Between the wheels of each track, two folded rails face each other, one above the other. On their own they would flex, so please design the cross piece that ties them into a stiff frame. Three go in each track, 180 a year in all.

Both rails are 2.28 mm 5052 aluminium. Their broad faces are level and 131.4 apart inside. Their feet lie against the hull, and zero is the face of the feet that looks away from it; the outer lips start at 123.4. The bends at the feet have an inside radius of 3. Each rail has a slot, 20.3 long and 2.6 wide, centred at 64.7.

If the robot balances on a kerb, one piece may carry the whole weight, 1.2 kN from rail to rail. It comes in through the belt's guide, which lies flat on the lower rail, 54 wide and centred on the slot. Mud and water get everywhere in here.

A flat plate is enough, as the load runs in its own plane. I cut it by laser from the rails' own sheet, 2.28 mm 5052-H32, which welds well to them.

It fills the 131.4 mm between the rails and stands 116.7 mm high from their feet, 6.7 mm short of the outer lips. A tab 20 mm long on each side drops into the rail's slot, so the frame sets its own spacing before it is welded and needs little jigging. The corners are cut off by 4 mm to clear the bends.

An 80 mm hole in the middle lets mud through and saves about 31 g apiece. Beside it, 36.7 mm of width remains: 1,200 N / (36.7 × 2.28) = 14 MPa in plain compression, which is little.

Bending counts for more, as the guide presses right over the hole and the load must go round it. Between hole and rail is a strip 25.7 mm deep, which spans 98.4 mm between the middles of the two sides. Taken as a beam with loose ends, it bears 600 N × (49.2 − 13.5) = 21,400 N mm, and 21,400 / (2.28 × 25.7² / 6) = 85 MPa. Metal softened by welding yields at about 90 MPa. The sides are one piece with the strip and take part of the bending, so it holds, but the hole must not grow.

CAD program (OpenSCAD, mm):

```openscad
// Rail web. x runs from rail to rail; y counts from the robot's centre plane, so the brief's zero, the face of the feet, is at y = 140.28.

$fn = 192;

hull_half = 138;
main_rim = [146, 264];
skirt_half = 68;
thin_t = 2.28;
track_mid = (main_rim[0] + main_rim[1]) / 2;
web_reach = 257;
web_tab = 20;
web_hole = 80;
thin_r = 3;  // inside radius of the bends in thin sheet

eps = 0.01;
foot = hull_half + thin_t;

module chamfered_rectangle(size, c) {
    hull() {
        square([size[0] - 2 * c, size[1]], center = true);
        square([size[0], size[1] - 2 * c], center = true);
    }
}

module web() {
    difference() {
        linear_extrude(thin_t) {
            translate([0, (foot + web_reach) / 2])
                chamfered_rectangle([2 * (skirt_half - thin_t), web_reach - foot], thin_r + 1);
            for (x = [skirt_half - thin_t, thin_t - skirt_half])
                translate([x, track_mid])
                    square([2 * thin_t, web_tab], center = true);
        }
        translate([0, (foot + web_reach) / 2, -eps])
            cylinder(h = thin_t + 2 * eps, d = web_hole);
    }
}

web();
```
